- Makes a soft stop button watertight in a control box's front wall, and keeps it there when a thumb presses.
- Datum: the wall's outer skin, of 152.8 mm radius at the seam with the lid, 9.9 mm above the button's middle. Below the seam the skin leans inward by 1°, which makes 0.17 mm at the button's middle. Depth counts inward: for window, lip and key from the leaning skin, for board, switch and ribs from the 152.8 mm radius.
- Window in the wall: 18.1 × 9.1 mm. The button's rubber neck lines it and leaves an opening of 15.9 × 6.9 mm.
- The button's inner lip lies from 2.4 to 3.4 mm deep, 19.7 × 10.7 mm outside. The key's back is 0.8 mm deep.
- A 3 mm plunger on the key reaches a switch through the middle.
- A circuit board's edge stands 5 mm deep behind the lower half, and two ribs of the lid at the same depth behind the upper. The board comes down from above after this part is in; its switch stands 0.2 mm past the edge.
- Wet outside, IP67.
- 600 a year.

Rubber seals only while something squeezes it, so a stiff frame is pushed into the neck from inside. It measures 16.4 × 7.4 mm in an opening of 15.9 × 6.9 mm, and so presses the neck by 0.25 mm all round against the window. Its front edges have a 0.3 mm chamfer to enter the rubber, and it stops 1 mm deep, clear of the key.

A flange with the lip's outline sets the depth and spreads the push. Its back is upright like the board's edge and lies 4.9 mm inside the 152.8 mm radius, 0.1 mm in front of board and ribs, so a press can't drive the frame out.

The walls are 1 mm, which leaves 14.4 × 5.4 mm for the plunger. The switch's tip would foul the back by 0.1 mm on its way down, so a slot 6 mm wide and 0.4 mm deep runs down from the top. The upper back edge slopes to lead the board in.

It is moulded in PC-ABS and parted at the front of the flange.

The part in CadQuery (millimetres):

```python
"""Button frame. Pushed into the button until its flange meets the lip, it squeezes the neck against the window. The board's edge and the lid's braces
then stand 0.1 behind it, below and above the thumb, so a press can't drive it out.
The origin lies on the axis of the wall's radius, at the height of the box's underside; z points up, and the wall's front faces -y."""

import math
import cadquery as cq

LEAD_IN = 0.3  # chamfer of the front edges
DRAFT = 0.7
BOX_R = 152.8
BOX_SEAM = 34.2
BOX_WALL = 2.4
BOX_DRAFT = 1
STOP_Z, STOP_W, STOP_H, STOP_BEZEL = 24.3, 21.5, 12.5, 1.7
STOP_NECK = 1.1
STOP_LIP = 0.8
STOP_LIP_T = 1
NECK_SQUEEZE = 0.25
FRAME_WALL, FRAME_FRONT, FRAME_PLAY, SWITCH_WAY_W, SWITCH_WAY = 1, 1, 0.1, 6, 0.4
PORT_Y = -143
BOARD_INSET = 5


def lean(length, angle=DRAFT):
    return length * math.tan(math.radians(angle))


def pad(y, z, width, height, corner, depth):
    """A rounded block from the depth y towards the front, centred at the height z."""
    return cq.Workplane("XZ", origin=(0, y, z)).rect(width, height).extrude(depth).edges("|Y").fillet(corner)


def turned(profile):
    """A body of revolution about z from corners (radius, z)."""
    return cq.Workplane("XZ").polyline(profile).close().revolve(360, (0, 0, 0), (0, 1, 0))


def wall_layer(outer, inner):
    """The wall between two depths under its skin."""
    r = lambda depth, z: BOX_R - depth - lean(BOX_SEAM - z, BOX_DRAFT)
    return turned([(r(outer, 0), 0), (r(outer, BOX_SEAM), BOX_SEAM), (r(inner, BOX_SEAM), BOX_SEAM), (r(inner, 0), 0)])


def stop_patch(inset, outer, inner):
    block = pad(PORT_Y, STOP_Z, STOP_W - 2 * inset, STOP_H - 2 * inset, max(3 - inset, 0.8), 15)
    return block.intersect(wall_layer(outer, inner))


FRAME_BACK_R = BOX_R - BOARD_INSET + FRAME_PLAY

inset, top = STOP_BEZEL + STOP_NECK - NECK_SQUEEZE, STOP_Z + STOP_H / 2 - STOP_BEZEL + STOP_LIP

back = turned([(0, 0), (FRAME_BACK_R, 0), (FRAME_BACK_R, top - 1), (FRAME_BACK_R + 0.8, top + 1), (0, top + 1)])  # with the board's lead-in
window = pad(PORT_Y, STOP_Z, STOP_W - 2 * (inset + FRAME_WALL), STOP_H - 2 * (inset + FRAME_WALL), 0.4, 15)
switch_way = pad(-FRAME_BACK_R - SWITCH_WAY, STOP_Z + STOP_H / 2, SWITCH_WAY_W, STOP_H, 0.4, -1)  # the switch's way down

result = (
    stop_patch(inset, FRAME_FRONT, BOARD_INSET)
    .faces("<Y").edges().chamfer(LEAD_IN)
    .union(stop_patch(STOP_BEZEL - STOP_LIP, BOX_WALL + STOP_LIP_T, BOARD_INSET))
    .cut(back)
    .cut(window)
    .cut(switch_way)
)
```
